A pretend tap for a play kitchen; no water. Heights are from the worktop, distances forward from the backsplash's front face.
- Worktop and backsplash are both 9 mm boards, reachable from below and from behind. The backsplash is 102 mm high.
- The sink reaches from 39 to 107 mm forward, and the tap stands on its centre line. A pot 25 mm high must pass under the spout.
- A round lever, 20 mm across, turns on the tap's side face. Its 4 mm axle passes through the tap 11 mm forward and 26 mm up.
- The tap may be up to 100 mm high and 20 mm thick.
- A child can push its top sideways with 60 N, or push the top of the backsplash with 60 N. The backsplash is weakly held at its foot and relies on the tap.
- Indoors, wiped with a damp cloth. Yearly need: 20,000.

A hooked spout cut from solid wood has short grain somewhere in the bend and snaps there. Plywood has crossed layers, so the tap is routed as a flat outline from 12 mm sheet, then painted. The band is 17 mm wide and 79 mm high. Its spout ends 41 mm up, which clears the pot by 16 mm, and is centred 46.5 mm forward, over the sink.

The stem's back edge lies against the backsplash. One screw comes up through the worktop and two come through the backsplash, 33 and 48 mm up, so tap and backsplash brace each other. The axle's 4.2 mm hole lies between the pilots, with more than 3 mm of wood to each.

Pushed sideways at the top with no help from the backsplash, the foot sees 60 x 79 / 408 = 12 MPa, well within plywood's strength. But only one screw holds it there, 5 mm from the edge it would tip over, and that screw would be pulled with 60 x 79 / 5 = 950 N, too much to trust to 16 mm of screw in a plywood edge. So the tap needs the two screws through the backsplash against a sideways push, and must not be fitted without them. The screws' grip in the plywood's edges is still to be tested.

CAD program (FreeCAD, mm):

```python
"""Tap, lying on its side.

y is the height above the worktop. x = 0 is the stem's middle, 8.5 mm forward
of the backsplash, and x grows towards the backsplash. DEPTH, TAP_Y and LEVER_Y
count from the toy's front edge, 141 mm forward of the backsplash's front face.
"""

import FreeCAD as App
import Part
from FreeCAD import Vector

T = 9  # board thickness
EDGE_R, CORNER_R = 1, 1.5  # eased edges, outer corners of an outline
DEPTH = 150
PILOT_D = 2.1
PILOT_SPARE = 0.6
BODY_SCREW = 25
TAP_SCREW = 20
POST_D = 4
FIT = 0.2  # play of the axle in its hole
TAP_T, TAP_H, SPOUT_Z = 12, 79, 41
TAP_W, TAP_R, TAP_SCREW_ZS = 17, 27.5, (33, 48)  # the tap is screwed to counter and backsplash, and braces it
TAP_Y = DEPTH - T - TAP_W / 2
LEVER_Y = 130
LEVER_Z = 26

bend_z, reach = TAP_H - TAP_R, 2 * TAP_R - TAP_W  # reach of the spout

stem_back = Vector(TAP_W / 2, bend_z, 0)
stem_front = Vector(-TAP_W / 2, bend_z, 0)
spout_back = Vector(-reach + TAP_W / 2, bend_z, 0)
spout_front = Vector(-reach - TAP_W / 2, bend_z, 0)

outline = Part.Wire([
    Part.makeLine(Vector(TAP_W / 2, 0, 0), stem_back),
    Part.Arc(stem_back, Vector(-reach / 2, TAP_H, 0), spout_front).toShape(),
    Part.makeLine(spout_front, Vector(-reach - TAP_W / 2, SPOUT_Z, 0)),
    Part.makeLine(Vector(-reach - TAP_W / 2, SPOUT_Z, 0), Vector(-reach + TAP_W / 2, SPOUT_Z, 0)),
    Part.makeLine(Vector(-reach + TAP_W / 2, SPOUT_Z, 0), spout_back),
    Part.Arc(spout_back, Vector(-reach / 2, TAP_H - TAP_W, 0), stem_front).toShape(),
    Part.makeLine(stem_front, Vector(-TAP_W / 2, 0, 0)),
    Part.makeLine(Vector(-TAP_W / 2, 0, 0), Vector(TAP_W / 2, 0, 0)),
])
tap = Part.Face(outline).extrude(Vector(0, 0, TAP_T))

# corners at the foot and at the spout's mouth
corners = [
    e for e in tap.Edges
    if abs(e.CenterOfMass.z - TAP_T / 2) < 0.01 and e.CenterOfMass.y < SPOUT_Z + 1
]
tap = tap.makeFillet(CORNER_R, corners)

# outlines of the two flat sides
rims = [e for e in tap.Edges if abs(e.CenterOfMass.z - TAP_T / 2) > TAP_T / 2 - 0.01]
tap = tap.makeFillet(EDGE_R, rims)

# pilot for the screw up through the counter
counter_pilot = Part.makeCylinder(
    PILOT_D / 2, BODY_SCREW + PILOT_SPARE, Vector(0, -T, TAP_T / 2), Vector(0, 1, 0)
)

# pilots for the screws through the backsplash
splash_pilots = [
    Part.makeCylinder(
        PILOT_D / 2, TAP_SCREW + PILOT_SPARE, Vector(DEPTH - TAP_Y, z, TAP_T / 2), Vector(-1, 0, 0)
    )
    for z in TAP_SCREW_ZS
]

lever_hole = Part.makeCylinder((POST_D + FIT) / 2, TAP_T, Vector(LEVER_Y - TAP_Y, LEVER_Z, 0))

result = tap.cut([counter_pilot, *splash_pilots, lever_hole])
Part.show(result)
```
